Between the hatch and the left wing of a 1 m drone sits a block that continues the wing's shape onto the fuselage. Stations are from the nose, heights from the ground line, distances from the centreline. It sits on a flat at height 90.5, stations 215 to 401, against a hatch edge at 29.8 mm. At 56 mm it meets the wing root: leading edge at station 231, trailing edge at 400, 22.5 mm thick with a flat underside. The wing grips it top and bottom from station 269 to 346, with jaws that reach in to 50 mm on top and 48 mm below, and a twist of about 0.5 N m. Through it pass a 7.9 mm joiner (station 281, height 99), a clip 7 mm high and 2.2 mm thick, centred at height 99, with its rear face at station 299 and a 1.4 mm barb behind that, and leads (321 to 336, heights 94 to 100). A 1.5 mm load-bearing plate, from station 256 to 346 and up to height 106.5 (level from station 270 to 316, then sloping to 101.5 at both ends), stands against its inner side and takes the joiner's lift. It also holds a 6 × 2 mm magnet facing the wing at station 312, height 99, and a 12 × 17 mm lamp on top, 41 mm out at station 287, whose plug drops through a slot in the fuselage's back (stations 287 to 294, out to 40 mm). Yearly need is 6,000.

The plate takes the lift, so this block only has to give shape, guide what passes through and resist the wing's grip. Steam-moulded EPP foam does that at low mass and glues straight to the fuselage.

Its outer end repeats the wing's root section exactly, so the wing's jaws find a full seat; 0.5 N m over a 50 mm arm is only 10 N. Inside it is hollow, with a floor and roof of about 3.4 mm, more under the lamp and up to about 7 mm at the rear, and a 5.4 mm wall at the wing, and a 1.5 mm recess takes the plate.

All the ways for the wing run straight along the span. The joiner's bore is 8.2 mm. The clip's slot reaches from station 294.9 to 300.6: the barb passes at the rear, and in front the clip has 1.9 mm to bend, more than its barb. The magnet has a 2 mm pocket in the root face.

On top a raised flat at height 114 carries the lamp, with a slot beneath it through which the lamp's plug drops. A rounded ridge, 4 mm thick, runs along the hatch edge.

The model, in CadQuery:

```python
"""Left wing seat."""

from math import hypot
import cadquery as cq

WALL = 3.4
LINE_W, LINE_DEEP = 1.2, 0.3  # moulded panel lines
THIN_PLY = 1.5
FUSELAGE = [(26, 8.5, 75.5, 54, 47, 12), (48, 5.5, 81, 54.5, 48, 14), (100, 2.5, 90, 55.5, 48, 16), (170, 2.5, 94, 52, 47.5, 15),
            (225, 4.5, 96.5, 49.5, 46, 12), (285, 6.5, 99, 47, 44, 9), (335, 10.5, 101.5, 45.5, 43, 8), (400, 23, 104, 44, 42, 9),
            (450, 33.5, 103.5, 42.5, 41, 10), (500, 41, 103, 40.5, 39.5, 10), (550, 47, 102.5, 38, 37, 10), (630, 54, 102, 35, 34.5, 10)]
SHOULDER_R = 8
CENTRE_Y, CENTRE_Z, CENTRE_X = (215, 401), 90.5, 30  # cut-out for the wing seats and the main hatch
MAGNET_D = 6
MAGNET_T = 2
ROOT_X, TE_Y, TE_T = 56, 400, 3  # trailing edge 3 thick
WING_ROOT = (231, 7, 22.5)  # leading edge, height of the nose, thickness
KNEE, KNEE_T = 38, 12.5  # the straight wedge ahead of the trailing edge; thickness at the root
SPAR_Y = 281
SPAR_Z = 99
JOINER_D = 8
FENCE, FENCE_T = [(243, 105), (257, 116.5), (277, 119), (303, 120), (336, 119), (348, 106), (348, 100), (243, 100)], 4
FENCE_R, FENCE_LINE = 2, [(249, 107), (257, 112.5), (275, 115.3), (296, 116.3)]
POD, POD_X = [(260, 108), (274, 114), (300, 114), (340, 110), (340, 100), (260, 100)], 49
SEAT_ROOM = (253, 376)  # from, to
LAMP_AT = (41, 287)
LAMP_WAY = (287, 294)  # from, to: the lamp's plug drops through the seat and the fuselage's back
CLIP_Y, CLIP_T, CLIP_W, CLIP_BARB = 299, 2.2, 7, 1.4
ROOT_MAGNET_Y = 312
ROOT_WAY = (321, 336, 94, 100)  # for the plugs
SIDE_PLATE = (256, 346, 40, 106.5)  # from, to, bottom, top


def fair(rows, at):
    """The row at a station, on smooth curves that pass through the rows and never overshoot them."""
    k = min(max(sum(r[0] <= at for r in rows) - 1, 0), len(rows) - 2)
    step = rows[k + 1][0] - rows[k][0]
    t, row = (at - rows[k][0]) / step, [at]
    for i in range(1, len(rows[0])):
        rates = [(b[i] - a[i]) / (b[0] - a[0]) for a, b in zip(rows, rows[1:])]
        slopes = [rates[0], *(2 * p * q / (p + q) if p * q > 0 else 0 for p, q in zip(rates, rates[1:])), rates[-1]]
        row.append((1 + 2 * t) * (1 - t) ** 2 * rows[k][i] + t * (1 - t) ** 2 * step * slopes[k]
                   + t * t * (3 - 2 * t) * rows[k + 1][i] + t * t * (t - 1) * step * slopes[k + 1])
    return row


def between(a, b, at):
    """The value at a station on the straight line through two (station, value) points."""
    return a[1] + (b[1] - a[1]) * (at - a[0]) / (b[0] - a[0])


def spaced(first, last, count):
    return [first + (last - first) * k / (count - 1) for k in range(count)]


def block(x0, x1, y0, y1, z0, z1):
    return cq.Workplane("XY").box(x1 - x0, y1 - y0, z1 - z0, centered=False).translate((x0, y0, z0))


def rod(x0, x1, y, z, d):
    """A rod across the aircraft."""
    return cq.Workplane("YZ", origin=(x0, y, z)).circle(d / 2).extrude(x1 - x0)


def side_prism(outline, x0, x1):
    """An outline (y, z) drawn out across the aircraft."""
    return cq.Workplane("YZ", origin=(x0, 0, 0)).polyline(outline).close().extrude(x1 - x0)


def fuselage_section(y, low, high, half, shoulder, chine):
    waist, top = cq.Vector(half, y, (low + high) / 2), cq.Vector(shoulder, y, high)
    side = top + (waist - top).normalized() * SHOULDER_R
    curves = [[cq.Vector(half - chine, y, low), cq.Vector(half, y, low), cq.Vector(half, y, low + chine)],
              [cq.Vector(half, y, low + chine), waist, side], [side, top, top - cq.Vector(SHOULDER_R, 0, 0)]]
    curves += [[cq.Vector(-p.x, y, p.z) for p in reversed(c)] for c in reversed(curves)]
    edges = [cq.Edge.makeBezier(c) for c in curves]
    return cq.Wire.assembleEdges([*edges[:3], cq.Edge.makeLine(curves[2][-1], curves[3][0]),
                                  *edges[3:], cq.Edge.makeLine(curves[5][-1], curves[0][0])])


def fuselage_skin():
    """The fuselage's outside."""
    stations = spaced(FUSELAGE[0][0], FUSELAGE[-1][0], 25)
    return cq.Workplane(obj=cq.Solid.makeLoft([fuselage_section(*fair(FUSELAGE, y)) for y in stations]))


def foil_side(nose, crest, knee, tail):
    """One side of a section as (y, z): a round nose, a crest and a straight run from the knee to the tail."""
    run, rise, fall = crest[0] - nose[0], crest[1] - nose[1], (knee[0] - crest[0]) / 3
    slope = (tail[1] - knee[1]) / (tail[0] - knee[0])
    curves = [[nose, (nose[0], nose[1] + 0.5 * rise), (nose[0] + 0.4 * run, crest[1]), crest],
              [crest, (crest[0] + fall, crest[1]), (knee[0] - fall, knee[1] - fall * slope), knee]]
    return [*(cq.Edge.makeBezier([cq.Vector(CENTRE_X, *p) for p in c]) for c in curves),
            cq.Edge.makeLine(cq.Vector(CENTRE_X, *knee), cq.Vector(CENTRE_X, *tail))]


def wing_sides():
    """The back and the underside of the wing's root section."""
    edge, nose, thick = WING_ROOT
    low, chord, knee_y = CENTRE_Z, TE_Y - edge, TE_Y - KNEE
    return (foil_side((edge, low + nose), (edge + 0.3 * chord, low + thick), (knee_y, low + KNEE_T), (TE_Y, low + TE_T)),
            foil_side((edge, low + nose), (edge + 0.18 * chord, low), (knee_y, low), (TE_Y, low)))


def centre_body():
    """The black centre section: the fuselage's back with the wing's root section across it."""
    back = fuselage_skin().intersect(block(CENTRE_X, ROOT_X, *CENTRE_Y, CENTRE_Z, 130))
    top, under = wing_sides()
    tail = cq.Edge.makeLine(top[-1].endPoint(), under[-1].endPoint())
    section = cq.Wire.assembleEdges([*top, tail, *reversed(under)])
    root = cq.Workplane("YZ", origin=(CENTRE_X, 0, 0)).add(section).toPending().extrude(ROOT_X - CENTRE_X)
    return back.union(root)


def root_top(spots, y):
    """Height of the wing's back at the root."""
    a, b = next((a, b) for a, b in zip(spots, spots[1:]) if a.y <= y < b.y)
    return between((a.y, a.z), (b.y, b.z), y)


def seat_room():
    """A wall's thickness under the back of the centre section."""
    y0, y1 = SEAT_ROOM
    x0, x1, floor = CENTRE_X - 1, ROOT_X - MAGNET_T - WALL, CENTRE_Z + WALL
    spots = [e.positionAt(k / 40) for e in wing_sides()[0] for k in range(41)]
    roof = [(y, root_top(spots, y) - WALL * hypot(1, root_top(spots, y + 0.5) - root_top(spots, y - 0.5)))
            for y in spaced(y0, y1, 15)]
    return (cq.Workplane("YZ", origin=(x0, 0, 0))
            .spline(roof).lineTo(y1, floor).lineTo(y0, floor).close()
            .extrude(x1 - x0))


def side_plate_outline():
    y0, y1, low, high = SIDE_PLATE
    return [(y0, low), (y1, low), (y1, high - 5), (y1 - 30, high), (y0 + 14, high), (y0, high - 5)]


def clip_way():
    """The slot that the wing's clip passes, with room for it to bend: from, to, bottom, top."""
    return CLIP_Y - CLIP_T - CLIP_BARB - 0.5, CLIP_Y, SPAR_Z - CLIP_W / 2 - 0.3, SPAR_Z + CLIP_W / 2 + 0.3


def fence():
    outline = cq.Sketch().polygon([*FENCE[::-1], FENCE[-1]]).vertices("not <Y").fillet(6).reset()
    ridge = (cq.Workplane("YZ", origin=(CENTRE_X, 0, 0))
             .placeSketch(outline).extrude(FENCE_T)
             .faces(">X").edges("not <Z").fillet(FENCE_R))
    for (ya, za), (yb, zb) in zip(FENCE_LINE, FENCE_LINE[1:]):
        plane = cq.Plane(origin=(CENTRE_X + FENCE_T, (ya + yb) / 2, (za + zb) / 2), xDir=(0, yb - ya, zb - za), normal=(1, 0, 0))
        ridge = ridge.cut(cq.Workplane(plane).rect(hypot(yb - ya, zb - za) + LINE_W / 2, LINE_W).extrude(-LINE_DEEP))
    return ridge


def lamp_way():
    return block(CENTRE_X - 1, LAMP_AT[0] + 3, *LAMP_WAY, CENTRE_Z - 5, POD[1][1])


def make_left_wing_seat():
    y0, y1, low, high = clip_way()
    return (centre_body()
            .union(fence())
            .union(side_prism(POD, CENTRE_X, POD_X))
            .cut(seat_room())
            .cut(side_prism(side_plate_outline(), CENTRE_X - 1, CENTRE_X + THIN_PLY))
            .cut(lamp_way())
            .cut(rod(0, 70, SPAR_Y, SPAR_Z, JOINER_D + 0.2))
            .cut(block(0, 70, y0, y1 + CLIP_BARB + 0.2, low, high))
            .cut(block(0, 70, *ROOT_WAY))
            .cut(rod(ROOT_X - MAGNET_T, 70, ROOT_MAGNET_Y, SPAR_Z, MAGNET_D)))


result = make_left_wing_seat()
```
